The fork plate of a 1,000 kg forklift hangs from a level tilt axis on two hangers, which join its back; 80 are needed a year. From the axis, the plate's back lies 40 mm forward and runs from 34 to 441 mm down. The forks' hooks slide sideways along the plate and stand 4 mm behind its back, down to 46 mm below the axis at the top edge and from 429 mm down at the bottom edge. Each hanger takes 5.6 kN downward and 8.5 kN fore and aft at the axis, through a bush of 36 mm outside diameter and 26.5 mm length, and tilts 3° one way and 5° the other. Midway between the hangers, the tilt cylinder pushes on the plate's back 362 mm below the axis. Other structure begins 100 mm behind the axis.

The hanger is a flat cheek of 25 mm S355, nearly as thick as the bush is long. A head 64 mm wide surrounds the 36 mm bore. Below it the cheek meets the plate's back and is welded along it from 62 to 400 mm down, tapering toward the foot. Bending remains there: each fork presses the plate's lower edge with about 7 kN, 73 mm below the tilt cylinder, which makes 0.5 kN m per hanger. But the plate, 800 mm wide and 25 mm thick, would bear both hangers' share alone at 12 MPa.

The weld's ends follow from the fork hooks. Above it the front edge steps back to 32 mm ahead of the axis, 4 mm clear of a hook sliding past, and the foot ends 29 mm above the lower hooks.

Just above the weld, 8.5 kN at 52 mm bends a section about 62 x 25 mm: 28 MPa. The rear edge stays within 32 mm of the axis, well inside the free space. The outline is laser-cut. Both bores are finished in line after welding, since weld shrinkage would otherwise bind the tilt pins.

The model, in CadQuery:

```python
"""Fork hanger."""

import cadquery as cq

ARM_T = 25
BUSH_OD = 36
PLATE_BACK = -40

result = (
    cq.Workplane("XZ")
    .polyline([(-32, 32), (32, 32), (32, -40), (-15, -380), (PLATE_BACK, -400), (PLATE_BACK, -62), (-32, -52)])
    .close()
    .extrude(ARM_T / 2, both=True)
    .edges("|Y and >Z")
    .fillet(31)
    .edges("|Y")
    .edges(cq.selectors.NearestToPointSelector((32, 0, -40)))
    .fillet(80)
    .edges("|Y")
    .edges(cq.selectors.NearestToPointSelector((-15, 0, -380)))
    .fillet(15)
    .faces("<Y")
    .workplane(origin=(0, 0, 0))
    .hole(BUSH_OD)
)
```
